A prosthetic finger has three bones that curl together. This is the second: a coupler turns it, and it carries the fingertip.

From the axis of its first joint (x to the tip, z out of the back, y sideways from the finger's middle):
1. First joint: an M2 screw, fixed in a fork that leaves y = -3.2 to 1.6 free. Beyond y = -0.1 this is only a hub's room, 2.3 mm in radius round the axis and open to one side.
2. Fingertip joint: the same screw and the same gap, at x = 20, z = -0.2.
3. Coupler: 2.5 mm thick, y = -2.9 to -0.4, with a plain 2.05 mm eye at x = -1, z = 10.3. At full curl its lever about the first joint shrinks to 3.5 mm; it is bowed there, and leaves a radius of 3 mm free round the joint's axis.
4. A further coupler passes below, on the side y > 4.4, from (2.6, 3.7) to (19.8, -6.0) in x and z.
5. A stalled motor puts up to 2 N on the fingertip, 40 mm from the first joint.
6. Fingers stand 15.7 mm apart and should look like fingers.

Forty a year, for dry indoor use.

Strength does not decide this part: 2 N at 40 mm, over the coupler's lever of 3.5 mm at full curl, asks 23 N of the coupler. Play at the pivots decides it, since every joint adds to the looseness of the tip.

A web 2.5 mm thick joins the two joints. At each joint a hub, 4 mm across, lengthens the bore from 2.5 to 4.2 mm, so that the bone tilts less on its screw. The bores are 2.05 mm and run plain on the M2 screws. Each hub end keeps 0.3 mm to the fork.

The coupler sits between two lugs with 1.7 mm pilots. Its screw threads into both and so cannot clamp the coupler.

A domed back, about 12.5 mm wide, covers the web. It is scooped to a 6.5 mm radius round the tip's joint, and its underside stays above the second coupler.

It is printed in PLA, belly down, with the lugs upright; then the holes are drilled.

The part in build123d (millimetres):

```python
"""Middle phalanx. The axes point as in the brief, but the first joint's axis lies at x = 61.5, z = 15.7."""

import cmath
import math
from build123d import *

X = Vector(1, 0, 0)
Y = Vector(0, 1, 0)
UP = (Align.CENTER, Align.CENTER, Align.MIN)
PIVOT = 2.05  # running bore on an M2 screw
PILOT = 1.7  # an M2 screw forms its own thread in this; in both lugs of a fork, so that it cannot pinch the link
FINGER_PITCH = 15.7
NEAR = (-6.1, -3.2)
MID = (-2.9, -0.4)
KEEL = (-0.1, 4)
EYE_HUB_R, EYE_HUB_END = 2, 1.3  # lengthens the bores of the middle phalanx
MIDDLE_JOINT = (61.5, 15.7)
END_JOINT = (81.5, 15.5)
COUPLER_END = (60.5, 26)
EYE = 2.7
MIDDLE_FAR = 5.4
END_SCOOP = 6.5
MIDDLE_ROWS = [(65.6, 6.2, 23.6, 30.2), (73, 6.3, 19.4, 26.6), (81, 5.9, 15.4, 22.0)]


def outline(spots):
    """The face inside a string drawn anticlockwise round circles (u, v, r); r = 0 is a corner, r < 0 a hollow."""
    spots = [(complex(u, v), r) for u, v, r in spots]
    normals = []
    for (a, ra), (b, rb) in zip(spots, spots[1:] + spots[:1]):
        k = (ra - rb) / abs(b - a)
        normals.append((b - a) / abs(b - a) * complex(k, -math.sqrt(1 - k * k)))
    edges, point = [], lambda c: (c.real, c.imag)
    for k, (c, r) in enumerate(spots):
        (after, ra), come, go = spots[(k + 1) % len(spots)], normals[k - 1], normals[k]
        if r:
            sweep = cmath.phase(go / come) % math.copysign(math.tau, r)
            edges.append(Edge.make_three_point_arc(*(point(c + r * n) for n in (come, come * cmath.rect(1, sweep / 2), go))))
        edges.append(Edge.make_line(point(c + r * go), point(after + ra * go)))
    return Face(Wire(edges))


def layer(spots, lane, mode=Mode.ADD):
    """An outline in (x, z), between two values of y."""
    extrude(Plane.XZ.offset(-lane[0]) * outline(spots), lane[1] - lane[0], dir=Y, mode=mode)


def facing(point, way):
    return Plane(Vector(point), z_dir=Vector(way)).location


def rod(start, along, d, length, mode=Mode.ADD):
    with Locations(facing(start, along)):
        Cylinder(d / 2, length, align=UP, mode=mode)


def drill(holes):
    for hole in holes:
        rod(*hole, mode=Mode.SUBTRACT)


def cross_hole(pin, d, start, end):
    """A hole along y on a pin (x, z)."""
    return (pin[0], start, pin[1]), Y * math.copysign(1, end - start), d, abs(end - start)


def scoop(pin, r):
    drill([cross_hole(pin, 2 * r, -FINGER_PITCH / 2, FINGER_PITCH / 2)])


def shell(rows):
    """The domed back of a phalanx."""
    faces = []
    for x, half, low, top in rows:
        side = low + 1
        dome = Edge.make_ellipse(half, top - side, Plane((x, 0, side), x_dir=Y, z_dir=X), 0, 180)
        faces.append(Face(Wire([dome, *Wire.make_polygon([(x, -half, side), (x, -half, low), (x, half, low), (x, half, side)], close=False).edges()])))
    loft(faces)


FORK_HOLES = [cross_hole(MIDDLE_JOINT, PIVOT, MID[0], EYE_HUB_END), cross_hole(COUPLER_END, PILOT, NEAR[0], MIDDLE_FAR)]
MIDDLE_HOLES = [*FORK_HOLES, cross_hole(END_JOINT, PIVOT, MID[0], EYE_HUB_END)]


def coupler_fork():
    for lane in (NEAR, (KEEL[0], MIDDLE_FAR)):
        layer([(*COUPLER_END, EYE), (69, 22, 0), (68, 25.4, 0)], lane)


with BuildPart() as part:
    shell(MIDDLE_ROWS)
    scoop(END_JOINT, END_SCOOP)
    coupler_fork()
    layer([(*MIDDLE_JOINT, EYE), (*END_JOINT, EYE), (77, 21, 0), (66.5, 24.5, 0), (64.3, 20.4, -1)], MID)
    for joint in (MIDDLE_JOINT, END_JOINT):
        rod(*cross_hole(joint, 2 * EYE_HUB_R, MID[1], EYE_HUB_END))
    drill(MIDDLE_HOLES)

result = part.part
```
